- Earthed screen between a lineman and live 12.47 kV parts; it carries six cable bushings and six parking stands for elbows. 200 a year.
- Datum: cabinet centre x = 0, pad z = 0, panel front y = 0.
- Bushings: bodies 63 mm in diameter at x = −432, −140, 152 (z = 568) and −578, −286, 6 (z = 420). Each is held by three M8 studs on a 98 mm circle, one at the top.
- Three M8 drain-wire studs: x = −510, −218, 74, z = 168.
- Left: a post behind, M6 at x = −743, z = 42, 355, 668. Right: another panel laps behind, five M6 at x = 310, z = 42 to 668.
- Above z = 686 stand clear sheets 4.76 mm thick, centred at y = 18. Their 44 mm tabs at x = −600, −170, 170 reach 12 mm lower and need locating.
- Upright struts behind, at x = −359, −67, 225, take fore-and-aft load.
- An elbow is pushed or pulled with 890 N.

The panel must be a whole earthed wall, and firm enough for a stuck elbow. I use one sheet of 2.66 mm mild steel, laser cut with a single bend. It is powder coated, with bare spots at its joints for earthing.

Alone the sheet is too limp for 890 N. Five of the bushings have their axis 73 mm from a strut, so there the sheet only has to carry the load that far. The sixth, at x = −578, is 219 mm from a strut and 165 mm from the left post's bolts, and will move most. Ribs are welded on behind to take the struts. The movement is to be tested.

The sheet is 1084 mm wide, from x = −760 to 324, and so laps the post and the next panel. Its lower edge is 6 mm clear of the pad.

The top is folded back 32 mm. That stiffens the edge and makes a shelf for three slots of 54 × 6 mm, which locate the clear sheets' tabs with 5 mm to spare at each end.

The bushing holes are 65 mm, 2 mm over the bodies. The 8 mm stud holes take self-clinching studs, which need no hand behind the panel.

CAD program (OpenSCAD, mm):

```openscad
// Dead front panel.

$fn = 96;

T = 2.66;  // 12 gauge sheet, and its inside bend radius
CLEAR_6 = 6.6;  // clearance hole
PANEL_Y = 381;
PANEL_X = 760;
PANEL_FOOT = 6;
PANEL_TOP = 686;
PANEL_FLANGE = 32;
SEAM_X = 324;
SEAM_BOLT_X = 310;
SIDE_BOLT_X = 743;
SEAM_BOLT_Z = [for (k = [0:4]) 42 + 156.5 * k];
SIDE_BOLT_Z = [for (k = [0:2:4]) SEAM_BOLT_Z[k]];
WELL_PITCH = 292;
WELL_X = -432;
WELL_Z = 568;
WELL_ROW = 148;
WELLS = [for (row = [0, 1], k = [0:2]) [WELL_X + (k - row / 2) * WELL_PITCH, WELL_Z - row * WELL_ROW]];
WELL_HOLE = 65;
WELL_STUDS = 98;
CLAMP_STUDS = [for (w = WELLS, k = [0:2]) w + WELL_STUDS / 2 * [sin(k * 120), cos(k * 120)]];
DRAIN_STUDS = [for (k = [0:2]) [-510 + k * WELL_PITCH, 168]];  // for the elbows' drain wires
BARRIER_T = 4.76;
BARRIER_W = 768;
BARRIER_X = BARRIER_W / 2 + 1;
BARRIER_TABS = 430;
FRONT_POST_Y = 403;
RAIL_T = 1.52;

BARRIER_Y = FRONT_POST_Y - RAIL_T - BARRIER_T / 2;
TAB_SLOTS = [for (s = [-1, 1], e = [-1, 1]) s * BARRIER_X + e * BARRIER_TABS / 2];

function arc(centre, r, from, to, steps = 24) =
    [for (i = [0:steps]) let (a = from + (to - from) * i / steps) centre + r * [cos(a), sin(a)]];

// The section of bent sheet: an upright with a flange at its top.
module folded() {
    bend = [2 * T, PANEL_TOP - 2 * T];
    polygon(concat(
        [[PANEL_FLANGE, PANEL_TOP]],
        arc(bend, 2 * T, 90, 180),
        [[0, PANEL_FOOT], [T, PANEL_FOOT]],
        arc(bend, T, 180, 90),
        [[PANEL_FLANGE, PANEL_TOP - T]]
    ));
}

// Round holes through the upright, at [x, z].
module pierce(places, wide) {
    for (p = places)
        translate([p[0], 0, p[1]])
            rotate([90, 0, 0])
                cylinder(d = wide, h = 4 * T, center = true);
}

// A window through the flange, with corners of radius r.
module tab_slot(wide, high, r) {
    linear_extrude(4 * T, center = true)
        offset(r = r)
            square([wide - 2 * r, high - 2 * r], center = true);
}

// Upright sheet with a top flange, slotted for the barriers' tabs.
module front_panel(left, right, face) {
    difference() {
        translate([left, 0, 0])
            rotate([90, 0, 90])
                linear_extrude(right - left)
                    folded();
        for (x = TAB_SLOTS)
            if (left < x && x < right)
                translate([x, BARRIER_Y - face, PANEL_TOP])
                    tab_slot(54, BARRIER_T + 1.2, 1);
    }
}

module dead_front_panel() {
    difference() {
        front_panel(-PANEL_X, SEAM_X, PANEL_Y);
        pierce(WELLS, WELL_HOLE);
        pierce(concat(CLAMP_STUDS, DRAIN_STUDS), 8);
        pierce([for (z = SEAM_BOLT_Z) [SEAM_BOLT_X, z]], CLEAR_6 + 0.4);
        pierce([for (z = SIDE_BOLT_Z) [-SIDE_BOLT_X, z]], CLEAR_6 + 0.4);
    }
}

dead_front_panel();
```
